Outer body of a nutrunner's measuring section. It passes 33 N m of reaction to the output module, and the 3 kg spindle hangs from it. From its rear end, in mm:

- 0 to 10: ring gear to lock into, 66 teeth, module 0.5, shift -0.3
- 10 to 15.5: 35 bore with O-ring; bottom at 10
- 17.5 to 21: lip of a captive nut, 35.2 bore, with a 35 snap ring behind it
- 18 to 23: seal, 24 across
- 32 to 39: floating bearing, 28
- 43 to 99: coil cartridge, 32, keyed by an M3 at 71
- 127.5 to 136.5: locating bearing, 32
- 143: module face, 32 spigot, two M6 54 apart

An electronics box, 32 wide, reaches along one side from 18 to 125 and sits on a foot from 35 to 124: M3 screws at 57, 80 and 118.5, 5.5 lead holes at 47 and 92.5, an 8 x 5 sensor reaching in at 108. Spindles stand at 55 pitch, boxes square to the row. Yearly: 1,000.

Nearly everything here is coaxial, so I turn it from C45 bar and bore it from the flange end, with the bores stepping down to a 22.5 mm throat. Behind the throat lies the seal's seat, open to the rear. The 32 mm bore serves cartridge, front bearing and module spigot alike. Two circlip grooves hold the front bearing.

The rear end is hobbed as a 66-tooth serration, 3.5 mm long. 33 N m is about 2,000 N there, or 30 N a tooth. The body is 42 mm, with 5 mm walls. A flat 19.5 mm from the axis seats the box and leaves 3.5 mm of wall for its M3 threads.

The flange is a diamond 13 mm thick and 70 mm over two lugs. Along the row the lugs would need 70 mm of pitch; square to it, one screw would lie in front of the box. At 122 degrees from the box, the M6 heads pass beside it and neighbouring flanges nest down to 49 mm.

The part in CadQuery (millimetres):

```python
"""Barrel. Its rear end is z = 0, and the box lies on +x. Stations (names in _Z) count from the motor's rear face, 258 mm behind that end."""

import math
import cadquery as cq

NECK_D, BARREL_D, BARREL_BODY_Z = 35, 42, 283
FLANGE_D, FLANGE_Z, FLANGE_END_Z, LUG_W, LUG_ANGLE = 70, 388, 401, 12, 122
LUG_HOLE_R, LUG_HOLE_D = 27, 6.6  # two M6 screws hold the output module
BOX_END_Z = 383
FOOT_Z = 293
EDGE, LEAD = 0.5, 0.3  # broken edges; small lead-ins
SLIP = 0.03  # a pilot is this much under its bore
BEARINGS = {"6902": (15, 28, 7), "6002": (15, 32, 9)}  # bore, outside, width
BORE_CLIPS = {32: (1.2, 33.7, 5.4, 3.2, 2.5, 6.6)}  # DIN 472: thick, groove, lug, back, hole, gap
CLIP_PLAY = 0.1  # a groove is this much wider than its clip
SET_D = 3
MODULE = 0.5
BACKLASH = 0.03
RING = (66, -0.3)
SERRATION_D = MODULE * (RING[0] + 2 + 2 * RING[1])  # over the tips
BARREL_Z, SERRATION_END_Z, RUN_OUT_D = 258, 261.5, 31.3
NECK_Z = 268
NUT_LIP_Z = 275.5
SNAP_T = 1.5
SNAP_GROOVE_D = 33.7
SEAL_D, SEAL_Z, SEAL_W, BARREL_MOUTH_D, BARREL_THROAT_D = 24, 276, 5, 24.5, 22.5
SHAFT_BEARING_Z, OUT_BEARING_Z, BARREL_BORE = 290, 385.5, 32
THROAT_END_Z = SHAFT_BEARING_Z - 0.5  # the rear bearing floats; the front one locates the shaft
COIL_Z = 301
COILS_L = 56
GAUGE_Z = COIL_Z + COILS_L / 2
DISC_Z = 366
FLAT_X, FLAT_PLAY, FOOT_SCREW_Z = 19.5, 0.2, (315, 338, 376.5)
COIL_HOLE_Z, COIL_HOLE_D = (305, 350.5), 5.5  # the coils' plugs pass through
FORK_HOLE_L = 10
FORK_HOLE_W = 7
FORK_HOLE_CORNER = 2
SKIRT = 1


def polar(r, degrees):
    return r * math.cos(math.radians(degrees)), r * math.sin(math.radians(degrees))


def contour(origin, *corners):
    """A turned contour as (diameter, z) from its piece's origin. A corner is (diameter, station), or (diameter, station, chamfer)."""
    points = []
    for k, (d, z, *broken) in enumerate(corners):
        if not broken:
            points.append((d, z - origin))
            continue
        inward = -1 if k in (0, len(corners) - 1) and broken[0] > 0 else 1  # at an end face; a bore's chamfer is negative
        for other in (k - 1, k + 1):
            to_d, to_z = corners[other][:2] if 0 <= other < len(corners) else (d + inward, z)
            step = abs(broken[0]) / math.hypot((to_d - d) / 2, to_z - z)
            points.append((d + (to_d - d) * step, z + (to_z - z) * step - origin))
    return [(round(d, 3), round(z, 3)) for d, z in points]


def turned(outside):
    """The solid of revolution inside a contour."""
    points = [(0, outside[0][1]), *[(d / 2, z) for d, z in outside], (0, outside[-1][1])]
    return cq.Workplane("XZ").polyline(points).close().revolve(360, (0, 0, 0), (0, 1, 0))


def bore_clip_groove(bore, z):
    return bore, BORE_CLIPS[bore][1], z, BORE_CLIPS[bore][0] + CLIP_PLAY


def flank(teeth, shift, low, high):
    """Three points (radius, angle from the tooth's middle) of a 20 degree involute between two radii."""
    pressure, pitch = math.radians(20), MODULE * teeth / 2
    base = pitch * math.cos(pressure)
    involute = lambda a: math.tan(a) - a
    half = (MODULE * (math.pi / 2 + 2 * shift * math.tan(pressure)) - BACKLASH) / (2 * pitch) + involute(pressure)
    return [(r, math.degrees(half - involute(math.acos(base / r)))) for r in (low, (low + high) / 2, high)]


def tooth_gaps(teeth, shift, length):
    """What the hob takes from a blank, with a tooth left on +x."""
    root = MODULE * (teeth - 2.5 + 2 * shift) / 2
    side = flank(teeth, shift, root, MODULE * (teeth + 2.1 + 2 * shift) / 2)
    (_, foot), (middle_r, middle_a), (tip, tip_a) = side
    step = 360 / teeth
    gaps = cq.Workplane("XY").circle(MODULE * (teeth + 4) / 2).moveTo(*polar(root, -foot))
    for middle in (k * step for k in range(teeth)):
        gaps = (
            gaps.threePointArc(polar(middle_r, middle - middle_a), polar(tip, middle - tip_a))
            .threePointArc(polar(tip, middle), polar(tip, middle + tip_a))
            .threePointArc(polar(middle_r, middle + middle_a), polar(root, middle + foot))
            .threePointArc(polar(root, middle + step / 2), polar(root, middle + step - foot))
        )
    return gaps.close().extrude(length)


LUG_SPOTS = [polar(LUG_HOLE_R, LUG_ANGLE + k * 180) for k in range(2)]


def flange_outline():
    """A diamond: flanks run from the barrel to the ends of two lugs, which keep the bar's round."""
    half_end = math.degrees(math.asin(LUG_W / FLANGE_D))
    touch = half_end + math.degrees(math.acos(BARREL_D / FLANGE_D))
    outline = cq.Workplane("XY", origin=(0, 0, FLANGE_Z - BARREL_Z)).moveTo(*polar(FLANGE_D / 2, LUG_ANGLE - half_end))
    for lug in (LUG_ANGLE, LUG_ANGLE + 180):
        outline = (
            outline.threePointArc(polar(FLANGE_D / 2, lug), polar(FLANGE_D / 2, lug + half_end))
            .lineTo(*polar(BARREL_D / 2, lug + touch))
            .threePointArc(polar(BARREL_D / 2, lug + 90), polar(BARREL_D / 2, lug + 180 - touch))
            .lineTo(*polar(FLANGE_D / 2, lug + 180 - half_end))
        )
    return outline.close()


OUT_CLIP_Z = OUT_BEARING_Z + BEARINGS["6002"][2]
BARREL_OUT = contour(BARREL_Z, (SERRATION_D, BARREL_Z, EDGE), (SERRATION_D, SERRATION_END_Z), (RUN_OUT_D, SERRATION_END_Z), (RUN_OUT_D, NECK_Z), (NECK_D - SLIP, NECK_Z, LEAD),
                     (NECK_D - SLIP, BARREL_BODY_Z), (BARREL_D, BARREL_BODY_Z, EDGE), (BARREL_D, FLANGE_Z + LEAD))
BARREL_SEAT_D = BEARINGS["6902"][1]
BARREL_IN = contour(BARREL_Z, (BARREL_MOUTH_D, BARREL_Z, -EDGE), (BARREL_MOUTH_D, SEAL_Z - 2), (SEAL_D, SEAL_Z - 1), (SEAL_D, SEAL_Z + SEAL_W), (BARREL_THROAT_D, SEAL_Z + SEAL_W),
                    (BARREL_THROAT_D, THROAT_END_Z), (BARREL_SEAT_D, THROAT_END_Z), (BARREL_SEAT_D, COIL_Z, LEAD), (BARREL_BORE, COIL_Z), (BARREL_BORE, FLANGE_END_Z, -EDGE))
INNER_CLIP_Z = OUT_BEARING_Z - BORE_CLIPS[32][0]
BARREL_GROOVES = [(NECK_D, SNAP_GROOVE_D, NUT_LIP_Z - SNAP_T - CLIP_PLAY - BARREL_Z, SNAP_T + CLIP_PLAY), bore_clip_groove(32, INNER_CLIP_Z - CLIP_PLAY - BARREL_Z), bore_clip_groove(32, OUT_CLIP_Z - BARREL_Z)]
BASE_END_Z = BOX_END_Z - SKIRT
BARREL_FLAT = cq.Plane(origin=(FLAT_X, 0, -BARREL_Z), xDir=(0, 0, 1), normal=(1, 0, 0))


def foot_holes(screw_d, depth):
    """What passes through barrel and base: screws, the coils' leads and the light barrier."""
    holes = (
        cq.Workplane(BARREL_FLAT)
        .moveTo(DISC_Z, 0)
        .rect(FORK_HOLE_L, FORK_HOLE_W)
        .extrude(-depth)
        .edges("|X")
        .fillet(FORK_HOLE_CORNER)
    )
    for stations, d in ((FOOT_SCREW_Z, screw_d), (COIL_HOLE_Z, COIL_HOLE_D)):
        holes = holes.union(cq.Workplane(BARREL_FLAT).pushPoints([(z, 0) for z in stations]).circle(d / 2).extrude(-depth))
    return holes


barrel = (
    flange_outline()
    .extrude(FLANGE_END_Z - FLANGE_Z)
    .cut(cq.Workplane("XY", origin=(0, 0, FLANGE_Z - BARREL_Z)).pushPoints(LUG_SPOTS).circle(LUG_HOLE_D / 2).extrude(FLANGE_END_Z - FLANGE_Z))
    .faces("|Z")
    .edges()
    .chamfer(LEAD)  # both faces of the flange
    .union(turned(BARREL_OUT))
    .cut(turned(BARREL_IN))
)
for d, other, z, width in BARREL_GROOVES:
    barrel = barrel.cut(cq.Workplane("XY", origin=(0, 0, z)).circle(max(d, other) / 2).circle(min(d, other) / 2).extrude(width))
barrel = barrel.cut(tooth_gaps(*RING, SERRATION_END_Z - BARREL_Z))

# for the coil spacer's set screw
barrel = barrel.cut(cq.Workplane("YZ", origin=(-BARREL_D / 2, 0, GAUGE_Z - BARREL_Z)).circle(SET_D / 2).extrude(BARREL_D / 4))

# the flat for the box
barrel = barrel.cut(
    cq.Workplane(BARREL_FLAT)
    .moveTo((FOOT_Z + BASE_END_Z) / 2, 0)
    .rect(BASE_END_Z - FOOT_Z + 2 * FLAT_PLAY, BARREL_D)
    .extrude(BARREL_D / 2)
)
barrel = barrel.cut(foot_holes(3, FLAT_X - BARREL_BORE / 4))

result = barrel
```
